Every one of 2,000 switchgear units a year needs a plate on its front that states its ratings and stays readable for 30 years indoors, at -25 to 40 °C. It lies flat on a dark painted steel front, 1.5 mm thick, which has two 3.1 mm holes 110 mm apart on a level line; from the point midway between them, 110 mm is free to each side, 65 mm above and 45 mm below. The plate carries no load, but it gets wiped and must not come off by hand.

The plate has to hold text, resist wiping and stay put. Aluminium does not rust at a cut edge, and the 10 µm anodised layer is harder than the metal below it. Against the dark front it also stands out clearly.

It measures 122 x 63 mm, inside the free area. The steel front backs it all over, so 0.5 mm is thick enough.

Two 3.1 mm holes, 110 mm apart, match those in the front and take 3 mm rivets, which can't be undone by hand. Their centres are 6 mm from the short edges, so the rivets stand at the far ends and leave the middle free for text. The holes lie 3 mm above the plate's centre line. The corners are rounded by 1 mm, so that they neither scratch nor catch a cloth.

Outline and holes are laser-cut in one go, and no punching tool has to be paid for at 2,000 a year. The lettering is not part of this shape.

The part in CadQuery (millimetres):

```python
"""Rating plate.

The origin is the middle of its back, 3 mm below the point midway between the holes; y runs up, z out of the steel front.
"""

import cadquery as cq

RATING_T = 0.5
RATING_RIVETS = [(-55, 3), (55, 3)]


def make_rating_plate():
    return (
        cq.Workplane("XY")
        .rect(122, 63)
        .extrude(RATING_T)
        .edges("|Z")
        .fillet(1)
        .cut(cq.Workplane("XY").pushPoints(RATING_RIVETS).circle(3.1 / 2).extrude(RATING_T))
    )


result = make_rating_plate()
```
